Turning a handwheel moves a drilling machine's head along its arm. The head's idler gear climbs along a rack on the arm; design the rack.
- It lies in the corner between the arm's vertical web and the ground underside of a guideway. This corner is the datum.
- The idler has 24 teeth of module 2. Its axis is 43 mm below the guideway's underside and square to the web, and its teeth lie 6 to 20 mm from the web.
- The idler travels from 519 to 1784 mm from the column's axis.
- Parts of the head pass 22 mm from the web and 23 mm below the guideway. Nothing may stand out into their path.
- Only hand force acts on the teeth, since the head is clamped for drilling.
- Chips and coolant reach the teeth. 120 racks a year.

The idler's pitch radius is 24 mm, so the rack's pitch line must lie 43 - 24 = 19 mm below the guideway. I let the rack's back rest against that ground face, which keeps the mesh even along the arm without any setting. With 2 mm of tooth below the pitch line the bar is 21 mm high, and 2 mm stays free above the passing head.

It is 16 mm deep, 6 less than the room allows, and meets the idler's teeth over 10 mm. For hand force C45 flat bar is strong enough without hardening.

The 216 teeth make it 1357 mm long, from 470 to 1827 mm from the column's axis. The idler's axis thus stays more than 40 mm inside both ends.

Six M5 screws hold it to the web, 256 mm apart. Their heads are sunk in 9 mm deep counterbores, clear of the head, and 4 mm of steel is left between these and the tooth roots.

The part in CadQuery (millimetres):

```python
"""Rack. x is measured from the column's axis; the datum corner is at y = 42 (web) and z = -102 (guideway's underside), and the teeth point down."""

import math
import cadquery as cq

BACKLASH = 0.08  # times the module
CLEAR = {3: 3.4, 4: 4.5, 5: 5.5, 6: 6.6, 8: 9, 10: 11, 12: 13.5, 16: 17.5, 24: 26}
SINK = {4: 8, 5: 10, 6: 11, 8: 15, 10: 18, 12: 20}
WEB_Y = 42
WAY_OUT = 124
DOVETAIL = [(6, -WAY_OUT), (28, -102)]
RACK_FROM, RACK_TEETH, RACK_PITCH_Z = 470, 216, -121
RACK_SCREWS = [(RACK_FROM + 38 + 256 * k, -109.5) for k in range(6)]
TRAVERSE_GEARS = (2, (16, 24))


def rack_gaps(module, count):
    """The flanks and roots of a rack's gaps, as (along, toward the pinion) from the start of its pitch line."""
    pitch, slope = math.pi * module, math.tan(math.radians(20))
    half = pitch / 4 + module * BACKLASH / 2
    return [
        ((k + 0.5) * pitch + side * (half + high * module * slope), high * module)
        for k in range(count)
        for side, high in ((-1, 1), (-1, -1.25), (1, -1.25), (1, 1))
    ]


module = TRAVERSE_GEARS[0]
pitch = math.pi * module
rack_to = RACK_FROM + round(RACK_TEETH * pitch)
tip_z, back_z = RACK_PITCH_Z - module, DOVETAIL[1][1]
teeth = [(RACK_FROM + u, RACK_PITCH_Z - v) for u, v in rack_gaps(module, RACK_TEETH)]

rack = (
    cq.Workplane("XZ", origin=(0, WEB_Y, 0))
    .polyline([(RACK_FROM, back_z), (RACK_FROM, tip_z)] + teeth + [(rack_to, tip_z), (rack_to, back_z)])
    .close()
    .extrude(16)
)
rack = (
    rack.copyWorkplane(cq.Workplane("XZ", origin=(0, WEB_Y - 16, 0)))
    .pushPoints(RACK_SCREWS)
    .cboreHole(CLEAR[5], SINK[5], 9)
)

result = rack
```
